This body holds the works of an 80 mm three-jaw chuck. Heights run from its back face. A 54.97 mm spigot, 3 high, and three M6 screws on a 66 mm circle, reaching 12.5 in, carry it. A scroll ring, 28 bore and 53.8 outside, turns between heights 23.8 and 35.45.

Three pinions lie radially at height 19, midway between the jaws: 21.95 mm across out to radius 39, with a 7.95 pilot in to radius 8.5. A 3.9 mm pin with an M5 end, 31 long, retains each from the back, 9.7 beside its axis at radius 32. Jaws are 11.95 wide with a 5.6 waist from 38.45 to 45.55; their teeth reach down to 33.5. An M8 screw head, 13 across, passes the centre. A plastic cover closes the back, held to the hub's end at height 8.5 by three M3 screws on a 22 mm circle, reaching 6 in. A 6 mm ball oiler, 6 long, is pressed into the front face at radius 15, midway between two jaws. Each jaw pulls up to 10.5 kN, as far as 30 mm above its teeth. Dusty, greased; 1,000 a year.

The jaws' pull sets the body. It tips each jaw with 10.5 kN × 30 mm = 315 N m. Over a 20 mm lever that is 15.8 kN on two guide ribs. They are 7 mm high; if 10 mm of each carries the load, shear is 113 MPa, fine for C45.

I turn the 80 × 50 mm body, mill cavity, guides and pinion bores, then grind the outside and face. A central hub, 27.95 mm across, carries the scroll; the 16 mm bore passes the screw head.

The M6 threads sit in line with the jaws, because the pinions' 22 mm bores fill the places between. Their first 4 mm is drilled clear, so that the short screws can stretch.

Each pinion also has an 8 mm pilot bore in the hub, which supports it on both sides of its teeth. The retaining pin's hole crosses the large bore and continues beyond, so the pin is held at both ends. An oil way leads from the face to the hub. One, two or three dots mark each guide for its jaw.

CAD program (CadQuery, mm):

```python
"""Chuck body."""

import math
import cadquery as cq


def sin(angle):
    return math.sin(math.radians(angle))


def cos(angle):
    return math.cos(math.radians(angle))


def tan(angle):
    return math.tan(math.radians(angle))


def polar(radius, angle):
    return radius * cos(angle), radius * sin(angle)


edge = 0.5  # chamfer on machined edges
PITCH = {3: 0.5, 4: 0.7, 5: 0.8, 6: 1, 8: 1.25}
CLEAR = {3: 3.4, 4: 4.5, 5: 5.5, 6: 6.6, 8: 9}
tap_room = 3  # drilled beyond each thread
chuck_d, chuck_length, chuck_bore, chuck_round = 80, 50, 16, 2
recess_d = 55
bolt_circle = 66
bolt_thread = 15
bolt_relief = 4  # drilled clear ahead of the thread, so that the bolts, with 3.5 more in the flange, stretch over 7.5 and keep their preload
jaw_angles, pinion_angles = (0, 120, 240), (60, 180, 300)
hub_d, hub_end, cavity_d, cavity_floor = 28, 8.5, 54.4, 35.5
run_play = 0.05
guide_width, guide_floor, rib_from, rib_to, rib_gap, tee_width = 12, 32, 38.5, 45.5, 6, 12.4
oiler_d, oiler_depth, oiler_radius, oil_way_d = 6, 6, 15, 2
cover_circle = 22
cover_thread = 8
dot_d, dot_pitch, dot_inset = 2, 3, 4  # one, two or three dots pair each jaw with its guide
pinion_z = 19
pinion_d = 22
pinion_mouth = 25
toe = 18.5
collar_end = 30
neck_d = 15
neck_end = 34.1
pilot_d = 8
pin_d = 4
pin_screw = 5
pin_length = 31
pin_thread = 7
pin_top = 0.5
pin_place = ((collar_end + neck_end) / 2, (neck_d + pin_d) / 2 + 0.2)


def turned(points):
    """A turned piece, its section revolved about z."""
    return cq.Workplane("XZ").polyline(points).close().revolve(360, (0, 0), (0, 1))


def drilled(d, depth, thread=0):
    """A blind hole from z = 0 down, with the drill's point. With thread, d is tapped so deep and the tap drill goes on."""
    r = (d - PITCH[d]) / 2 if thread else d / 2
    mouth = [(d / 2, 0), (d / 2, -thread), (r, -thread)] if thread else [(r, 0)]
    return turned([(0, 0), *mouth, (r, -depth), (0, -depth - r / tan(70))])


def tapped(d, thread):
    return drilled(d, thread + tap_room, thread)


def dot():
    """A spot-drilled mark, from z = 0 down."""
    return turned([(0, 0), (dot_d / 2, 0), (0, -dot_d / 2)])


def dot_places(number, end):
    return [end - dot_inset - k * dot_pitch for k in range(number)]


pin_x, pin_y = pin_place
pin_holes = [(pin_x * cos(a) - pin_y * sin(a), pin_x * sin(a) + pin_y * cos(a)) for a in pinion_angles]
bolt_holes = [polar(bolt_circle / 2, a) for a in jaw_angles]
cover_holes = [polar(cover_circle / 2, a) for a in jaw_angles]
guide_dots = [polar(r, a) for number, a in enumerate(jaw_angles, 1) for r in dot_places(number, chuck_d / 2)]
oiler_at = polar(oiler_radius, pinion_angles[0])
hub_r = (hub_d - run_play) / 2

body = (
    cq.Workplane("XY")
    .circle(chuck_d / 2)
    .extrude(chuck_length)
    .faces(">Z").edges().fillet(chuck_round)
    .faces("<Z").edges().chamfer(edge)
    .faces(">Z").workplane().hole(chuck_bore)
)
body = body.cut(turned([
    (0, 0), (recess_d / 2 + edge, 0), (recess_d / 2, edge), (recess_d / 2, hub_end), (cavity_d / 2, hub_end),
    (cavity_d / 2, cavity_floor), (hub_r, cavity_floor), (hub_r, hub_end + edge), (hub_r - edge, hub_end),
    (0, hub_end),
]))

for angle in jaw_angles:  # jaw guides
    for width, low, high in ((tee_width, guide_floor, rib_from), (rib_gap, rib_from, rib_to), (guide_width, rib_to, chuck_length)):
        slot = cq.Workplane("XY", origin=(0, 0, low)).box(chuck_d, width, high - low, centered=(False, True, False))
        body = body.cut(slot.rotate((0, 0, 0), (0, 0, 1), angle))
for at in guide_dots:
    body = body.cut(dot().translate((*at, guide_floor)))

pinion_seat = turned([
    (0, 0), (pinion_mouth / 2, 0), (pinion_d / 2, -(pinion_mouth - pinion_d) / 2), (pinion_d / 2, toe - chuck_d / 2),
    (pilot_d / 2, toe - chuck_d / 2), (pilot_d / 2, -chuck_d / 2), (0, -chuck_d / 2),
]).rotate((0, 0, 0), (0, 1, 0), 90).translate((chuck_d / 2, 0, pinion_z))
for angle in pinion_angles:
    body = body.cut(pinion_seat.rotate((0, 0, 0), (0, 0, 1), angle))

for hole, places, z in (
    (tapped(6, bolt_thread), bolt_holes, 0),
    (drilled(CLEAR[6], bolt_relief), bolt_holes, 0),
    (tapped(3, cover_thread), cover_holes, hub_end),
    (tapped(pin_screw, pin_thread + 2), pin_holes, 0),
    (drilled(pin_d, pin_top + pin_length + 2), pin_holes, 0),
):
    upward = hole.rotate((0, 0, 0), (1, 0, 0), 180)
    for at in places:
        body = body.cut(upward.translate((*at, z)))

body = (
    body.copyWorkplane(cq.Workplane("XY", origin=(0, 0, chuck_length)))
    .pushPoints([oiler_at])
    .cboreHole(oiler_d - 0.2, oiler_d, oiler_depth, oiler_depth + 0.6)
    .pushPoints([oiler_at])
    .hole(oil_way_d, chuck_length - cavity_floor)
)

result = body
```
